- The body of a two-handed control that the pilot of a multirotor holds over the lap.
- Datum: middle of its underside; x toward the pilot, z up.
- A 2 mm panel, 150 × 170 mm with 16 mm corner radii, closes the top. Four 2.9 × 13 tapping screws hold it, at x = ±66 and y = ±76.
- Under the panel hang two thumb sticks at x = 46 and two lamps at x = −44, all 24 mm deep and at y = ±54; a stop switch, 22 mm deep, at x = −44; and a display, 14 mm deep, in the middle. Their wires need another 9 mm to turn.
- Two cables come in from below through M16 glands with threads 8 mm long and nuts 4 mm high.
- A lanyard with a 1.6 mm wire ring hangs on the side toward the pilot. Allow a tug of 100 N.
- Bare or gloved hands, sun, some damp. Two a year.

At two a year a mould is out of the question, so the box is printed from PA12 powder and dyed black. Printing also lets posts, eye and shell be one piece.

The sticks set the depth: 24 mm, and 9 for their wires. The box is 46 mm high with a 3 mm floor, which leaves 43 inside and so 10 mm for the cores to cross. Walls are 3 mm too, and the lower edges are rounded by 3 mm for the hands.

Four posts of 16 mm diameter grow out of the corners. Each has a 2.3 mm hole, 14 deep, for its tapping screw.

The glands sit in the floor at x = −44, 25 mm either side of the middle, clear of the stop switch. Their holes are 16.4 mm. Floor and nut take up 7 of the 8 mm of thread.

The lanyard's eye is 10 mm wide and 12 high round a 4 mm hole. A tug of 100 N over its 80 mm² is little more than 1 MPa. The 3 mm wall behind it is the weaker place. A pull straight out acts 33 mm above the floor and spreads at 45° to some 76 mm of the wall's foot: 3300 N mm on 114 mm³, or 29 MPa. Printed PA12 breaks at about 45 MPa. But the pull opens the inside corner between wall and floor, which is drawn sharp, and that at least doubles the stress there, to some 58 MPa: as drawn, the tug can crack the wall off the floor. This corner must get a radius of 3 mm inside. That leaves about 1.2 times 29, or 35 MPa, and a factor of 1.3.

The model, in CadQuery:

```python
"""Console."""

import cadquery as cq

TAPPING_PILOT = 2.3
CONSOLE_L = 150
CONSOLE_W = 170
CONSOLE_H = 46
CONSOLE_R = 16
CONSOLE_WALL = 3
CONSOLE_POST = 9
STOP_AT = (-44, 0)
PANEL_PLAY = 0.2
GLAND_Y = 25
GLAND_D = 16
EYE_D, EYE_BORE, EYE_W, EYE_OUT, EYE_Z = 12, 4, 10, 7, 36
SIDES = (-1, 1)


def corners(length, width):
    return [(i * length / 2, j * width / 2) for i in SIDES for j in SIDES]


PANEL_POSTS = corners(CONSOLE_L - 2 * CONSOLE_POST, CONSOLE_W - 2 * CONSOLE_POST)
GLANDS = [(STOP_AT[0], side * GLAND_Y) for side in SIDES]

eye = (CONSOLE_L / 2 + EYE_OUT, EYE_Z)
console = (
    cq.Workplane("XY")
    .rect(CONSOLE_L, CONSOLE_W)
    .extrude(CONSOLE_H)
    .edges("|Z")
    .fillet(CONSOLE_R)
    .faces("<Z")
    .edges()
    .fillet(CONSOLE_WALL)
)
lanyard_eye = (  # eye for the lanyard
    cq.Workplane("XZ")
    .pushPoints([(CONSOLE_L / 2, EYE_Z)])
    .slot2D(2 * EYE_OUT + EYE_D, EYE_D)
    .pushPoints([eye])
    .circle(EYE_BORE / 2)
    .extrude(EYE_W / 2, both=True)
)
posts = (
    cq.Workplane("XY", origin=(0, 0, CONSOLE_WALL))
    .pushPoints(PANEL_POSTS)
    .circle(CONSOLE_POST - 1)
    .extrude(CONSOLE_H)
)
cavity = (
    cq.Workplane("XY", origin=(0, 0, CONSOLE_WALL))
    .rect(CONSOLE_L - 2 * CONSOLE_WALL, CONSOLE_W - 2 * CONSOLE_WALL)
    .extrude(CONSOLE_H)
    .edges("|Z")
    .fillet(CONSOLE_R - CONSOLE_WALL)
    .cut(posts)
)
top = cq.Workplane("XY", origin=(0, 0, CONSOLE_H))
console = (
    console.union(lanyard_eye)
    .cut(cavity)
    .copyWorkplane(top)
    .pushPoints(PANEL_POSTS)
    .hole(TAPPING_PILOT, 14)
    .copyWorkplane(top)
    .pushPoints(GLANDS)
    .hole(GLAND_D + 2 * PANEL_PLAY)
)

result = console
```
